When power fails, a pin springs up beside the motor shaft of a robot's shoulder and has to catch something that turns. That something is your part.

It rides loose on a 28 mm shaft, squeezed between two friction linings, 46 mm outside and 38 mm inside. They slip at 4.2 N m. The hardened pin is 5.85 mm thick and rises parallel to the shaft, 30.5 mm from its axis. Its end, with a 0.2 mm chamfer, stops 2.24 mm above the lower lining's face. The pin needs 3.4 ms to rise, and the shaft may be turning at 2,020 rpm. It should catch after as small an angle as possible. A 2 mm rod stands on the pin's end, 32 mm from the axis, and holds it down while there is power; your part must never touch this rod. The space is dry. 10,000 a year.

The number of arms settles everything. An arm and the pin together block about 17°. With six arms, 43° stay open, which pass in 3.5 ms at 2,020 rpm, just enough for the pin's 3.4 if it starts right behind an arm. If it starts later, it meets the next arm partly risen: it catches that arm by part of its edge, or is pressed down at its chamfer and then has the whole next gap. Seven would leave 2.8 ms, and even a pin that starts right behind an arm would be struck while rising.

The arms taper from 9 mm near the hub to 3 mm at the tip, which keeps the gaps wide and the star light, since the pin stops it dead. They end at 30.2 mm radius, 0.8 mm clear of the rod. At 2 mm thick, the whole edge meets the pin below its chamfer.

The hub matches the 46 mm linings, and the 28.3 mm bore turns freely on the shaft. At the slip torque the pin pushes with about 142 N, which bends an arm's root to some 41 MPa. The first blow is far harder. At 2,020 rpm the 20 g star brings 0.19 J to the pin; if arm, pin and guide together give about 0.04 mm per kN, the force peaks near 3 kN and the root sees some 900 MPa. The roots have 2 mm fillets.

It is a flat profile, so I laser-cut it from C45, harden it against the blows, temper it to about 48 HRC (some 1,550 MPa tensile strength) so that it doesn't snap, and grind both faces for the linings. The give is an estimate, so the first stars must be stopped from full speed and checked for cracks before the series.

CAD program (build123d, mm):

```python
"""Large brake star."""

import math
from types import SimpleNamespace
from build123d import *

class Module(SimpleNamespace):
    """The sizes of one joint module. Its z runs from the output to the cap, its x to the side port."""

    __hash__ = object.__hash__

    def __init__(s, **sizes):
        super().__init__(**sizes)
        s.neck_r = s.lip_r - s.lip_high
        s.port_bore_r = s.neck_r - s.wall
        s.throat_r = s.neck_r - s.neck_wall
        s.clamp_r = s.r - BAND_SUNK - BAND_THICK
        s.sleeve_r = s.stator_r + s.wall
        s.rib_r = s.stator_r + 5
        s.plate_r = s.r - s.wall - 0.8
        s.gasket_r = s.r - GASKET_INSET
        s.star_seat_r = s.circlip[0] / 2
        s.gear_bore_r = s.gear_r + 0.04
        s.rated = round(s.torque * RATIO * EFFICIENCY)
        s.cam_seat_r = s.bearing[0] / 2 + 0.5
        # levels along z, from the output upward
        s.mouth = -s.out + s.band / 2 + SLIDE_THICK
        s.gear_face = -s.out + s.flange
        s.ring_face = s.mouth + SLIDE_LIP + 0.3
        s.gear_heads = s.ring_face + s.screw + 0.3
        s.flange_heads = -s.out + s.screw + 0.5
        s.front_bearing = s.gear_face + PILOT
        s.nose = s.front_bearing - SNAP_THICK - SNAP_EDGE
        s.cam = s.gear_face + GEAR_PLATE + 1
        s.race = s.cam + 2
        s.key = s.cam + (s.face - 1) / 2
        s.gear_seat = s.gear_face + s.gear_long
        s.ring_back = s.gear_seat - SPLINE_FLANGE
        s.floor = s.gear_seat + s.partition
        s.ledge = s.floor + SCREW_LEDGE
        s.stack_low = s.floor + 1.5 + s.winding
        s.stack_high = s.stack_low + s.stack
        s.shelf = s.stack_high + s.winding + 3
        s.deck = s.shelf + PLATE_THICK
        s.rear_bearing = s.deck - PLATE_SHOULDER - WAVE_ROOM - s.bearing[2]
        s.clutch = s.deck + CLUTCH_CLEAR
        s.star = s.clutch + CLUTCH_PLATE + LINING
        s.clutch_top = s.star + STAR_THICK + LINING + CLUTCH_PLATE
        s.disc_top = s.clutch_top + s.disc[3] - DISC_SQUEEZE * (s.disc[3] - s.disc[2])
        s.clip = s.disc_top + CLUTCH_SHIM
        s.board = s.deck + SPACER
        s.shaft_end = s.board - READ_HEAD - READER_GAP - CODE_RING_WEB
        s.solenoid_r = s.brake_r + ROD_OFFSET


BAND_THICK = 1.2
BAND_SUNK = 0.2
SLIDE_THICK = 0.8
SLIDE_LIP = 2
SCREW_LEDGE = 5  # thickens the partition under the gear's screws, so that they hold by 2.5 diameters or more
RATIO = 101
EFFICIENCY = 0.7
GEAR_PLATE = 9
SPLINE_FLANGE = 3
PILOT = 2
PLATE_THICK = 6
PLATE_SHOULDER = 1.5
WAVE_ROOM = 0.8
SNAP_THICK = 1.2
SNAP_EDGE = 1.2
CODE_RING_WEB = 1
READ_HEAD = 2
READER_GAP = 0.7
STAR_THICK, STAR_ROOT, STAR_TIP, STAR_SHORT = 2, 9, 3, 0.3  # at full speed the gap between two arms takes 3.5 ms or more to pass the pin
CLUTCH_CLEAR = 0.5
CLUTCH_PLATE = 1.2
LINING_SHEET = 0.5
LINING_BOND = 0.06
LINING = LINING_SHEET + LINING_BOND  # with its glue line and the plate's zinc
DISC_SQUEEZE, CLUTCH_SHIM = 0.7, 0.3  # each stack is gauged and gets 0 to 0.6 of shim, which sets the disc within 0.05 on the flat top of its curve
ROD_OFFSET = 1.5
SPACER = 14
GASKET_INSET = 2.5
LARGE = Module(
    name="Large", r=75, out=90, port=86, band=14,
    seam=(21, 53, 80), crown=85, tilt=7, dome=900, cap_edge=11, cap_lip=5, recess=10,  # seam: at the back, the sides and the port
    post_r=66, posts={30: 60, 90: 50, 150: 40, 210: 40, 270: 50, 330: 60},  # cap screws: angle and length of each post
    wall=4, lip_r=60, lip_high=4, lip_tip=2.6, tooth=2, clamp_screw=(6, 20), clamp_screw_r=67, clamp_seat=7,
    end_wall=14, neck_wall=12, root=1,  # the wall behind a cast port's shoulder, its neck, and the radius in its clamp groove
    gear=32, gear_peak=433, gear_r=71, gear_long=44, bolt_r=65, race_r=56, roller=6, pitch_r=40.5, face=14,
    screw=5, gear_screw=50, flange=9, flange_bolt_r=44, flange_screw=10, partition=8,
    stator_r=57.5, gap_r=43, rotor_r=36, stack=25, stator_tooth=7.2, yoke=3.6, winding=7.5, torque=4.3, rpm=2100, amps=18,
    bearing=(30, 42, 7), seal=(35, 47, 7), shaft_bore=22, guard=20, plate_screw=4, ribs=(60, 180, 300),
    circlip=(28, 1.5, 26.6), flats=26, clutch_r=23, shim=40, arms=6, disc=(44, 28.3, 0.7, 1.7),  # 290 N: the brake slips at 4.2 N m, 425 at the joint
    brake_r=30.5, code_r=29, board_r=60, spacer_r=50, ties=dict(shaft=90, port=330), peak=330, speed=120,
    grams=dict(outer=1330, output=1290, rollers=55, spline=210, cam=330, stack=460, windings=290, rotor=320, bearing=26))


def outline(points):
    """A closed sketch. A third number rounds that corner, or chamfers it if it is negative."""
    with BuildSketch() as sketch:
        with BuildLine():
            Polyline(*[p[:2] for p in points], close=True)
        make_face()
        for x, y, size in (p for p in points if len(p) == 3):
            corner = sketch.vertices().sort_by_distance((x, y, 0))[0]
            fillet(corner, size) if size > 0 else chamfer(corner, -size)
    return sketch.sketch


def mirrored(points):
    """An outline's half and its mirror image across the y axis."""
    return [*points, *[(-p[0], *p[1:]) for p in reversed(points)]]


s = LARGE

tip, hub = s.brake_r - STAR_SHORT, s.clutch_r
with BuildPart() as part:
    with BuildSketch() as star:
        Circle(hub)
        with PolarLocations(0, s.arms, 180 / s.arms):
            add(outline(mirrored([(STAR_ROOT / 2, hub - 1), (STAR_TIP / 2, tip, 0.6)])))
        fillet([v for v in star.vertices() if abs(math.hypot(v.X, v.Y) - hub) < 0.01], 2)
        Circle(s.star_seat_r + 0.15, mode=Mode.SUBTRACT)
    extrude(amount=STAR_THICK)

result = part.part
```
